Four of these a year join a plastic pipe, 160 mm outside with a 4 mm wall, to a plug of the same bore and wall that stands on its upper end and carries a robot's cabinet and arm. Each sits inside the bore, a quarter turn from the next, and is held by M4 x 10 pan-head screws from outside, 60 and 42 mm below the joint in the pipe and 48 mm above it in the plug. The joint sees a bending moment of up to 10 N m, about 70 N along one strap, and once the plug is on, nobody can reach inside.

Since nobody can hold a nut inside, the strap itself must carry the threads. That asks for metal, and flat bar in 6061, 15 x 6 mm, needs only sawing, drilling and tapping.

The flat face touches the 152 mm bore along its two edges and stands 0.4 mm off in the middle. A 10 mm screw loses 4 mm in the pipe wall and that gap, which leaves 5.6 mm of thread in the 6 mm bar, 1.4 times the screw's diameter, and its tip doesn't stand out inside.

The three M4 holes lie 10, 28 and 118 mm from the lower end. Two screws in the pipe keep the strap upright while the plug is lowered over it; one is enough above. Ten millimetres beyond the outer holes make it 128 mm long. At a hole 11 x 6 mm of metal remain, so 70 N gives about 1 N/mm²: the thread sets the thickness, not the pull.

The model, in build123d:

```python
"""Strap."""

from functools import cache
from build123d import *

CUT = Mode.SUBTRACT
FAR = 200  # reach of a cut that runs right through
STRAP_SCREW_Z = (902, 920, 1010)  # heights above the floor; the joint lies at 962
STRAP_W, STRAP_T, STRAP_END = 15, 6, 10


def block(x, y, z, mode=Mode.ADD):
    """A box between two values of each of x, y and z."""
    with Locations((sum(x) / 2, sum(y) / 2, sum(z) / 2)):
        Box(abs(x[1] - x[0]), abs(y[1] - y[0]), abs(z[1] - z[0]), mode=mode)


def rounds(axis, spots, d, span, mode=Mode.ADD):
    """Bosses or holes along "x", "y" or "z" over span, at spots given by the other two coordinates."""
    mid = sum(span) / 2
    at, turn = {"x": (lambda u, v: (mid, u, v), (0, 90, 0)), "y": (lambda u, v: (u, mid, v), (90, 0, 0)), "z": (lambda u, v: (u, v, mid), (0, 0, 0))}[axis]
    with Locations(*[at(u, v) for u, v in spots]):
        Cylinder(d / 2, abs(span[1] - span[0]), rotation=turn, mode=mode)


def both(size):
    return -size / 2, size / 2


STRAP_HOLES = [z - STRAP_SCREW_Z[0] + STRAP_END for z in STRAP_SCREW_Z]
STRAP_L = STRAP_HOLES[-1] + STRAP_END


@cache
def make_strap():
    """Joins pipe and head plug from inside. Its lower end is z = 0, 70 mm below the joint, and the face toward the bore is x = 0."""
    with BuildPart() as strap:
        block((-STRAP_T, 0), both(STRAP_W), (0, STRAP_L))
        rounds("x", [(0, z) for z in STRAP_HOLES], 4, both(FAR), CUT)
    return strap.part


result = make_strap()
```
